Eight infrared lamps round the edge of a robot's circuit board light up nearby walls and hands, which makes 2,400 lamps a year. Each one looks horizontally outward, 3.5 mm above the 1.6 mm board. Its two leads enter 0.9 mm holes, 2.54 mm apart, on a line square to the view and 10 mm inside the board's round edge. The lamp must not stick out past that edge, where it would be knocked. A receiver of the same width looks the same way, with its axis 6.6 mm to the side. The supply gives 20 mA at 1.3 V, indoors.

The lamp has to look along the board while its leads go down through it. A 5 mm round lamp with both leads bent through a right angle does this without a holder.

The body is clear-to-infrared epoxy, cast round the chip and its leads in a cup that also shapes the domed lens. It is 8.6 mm long and starts 3.3 mm from the lead holes, so its tip is at 11.9 mm, just inside the board's edge when the holes are 12 mm from it.

The leads bend 3.3 mm from the body. LED makers commonly ask for at least 3 mm, because a nearer bend can crack the epoxy or break the chip's bond wire. Holes 10 mm from the board's edge would leave only 1.4 mm behind a lamp that stays inside it. The board's designer is therefore asked to move the lamp's lead holes 2 mm inward, to 12 mm from the edge, where the board has room for them; in holes at 10 mm this lamp would stick out by 1.9 mm. The leads are gripped between body and bend while they are formed.

The flange is 5.8 mm across. With its axis 3.5 mm up, it clears the board by 0.6 mm, and it leaves 0.8 mm to the receiver beside it. The leads are 0.5 mm square and end about 1 mm below the board, enough for a solder joint.

CAD program (CadQuery, mm):

```python
"""Proximity emitter. Its legs are bent so that it looks along +y."""

import cadquery as cq

PCB_T = 1.6
PITCH = 2.54  # between the two leads
LEG = 0.5
LAMP_D, LAMP_FLANGE, LAMP_H = 5, 5.8, 8.6  # T-1 3/4 package
PROX_UP = 3.5
PROX_BEND = 3.3  # from the body back to the bend; under 3, bending can crack the epoxy
LEG_H = PROX_UP + PCB_T + 1.2


def lamp_body():
    return (
        cq.Workplane("XY", origin=(0, PROX_BEND, PROX_UP))
        .lineTo(LAMP_FLANGE / 2, 0)
        .lineTo(LAMP_FLANGE / 2, 1)
        .lineTo(LAMP_D / 2, 1)
        .lineTo(LAMP_D / 2, LAMP_H - LAMP_D / 2)
        .tangentArcPoint((0, LAMP_H), relative=False)
        .close()
        .revolve(360, (0, 0, 0), (0, 1, 0))
    )


uprights = (
    cq.Workplane("XY", origin=(0, 0, PROX_UP + LEG / 2 - LEG_H))
    .rarray(PITCH, 1, 2, 1)
    .box(LEG, LEG, LEG_H, centered=(True, True, False))
)
arms = (
    cq.Workplane("XY", origin=(0, 0, PROX_UP - LEG / 2))
    .rarray(PITCH, 1, 2, 1)
    .box(LEG, PROX_BEND + 0.2, LEG, centered=(True, False, False))
)

result = lamp_body().union(arms).union(uprights)
```
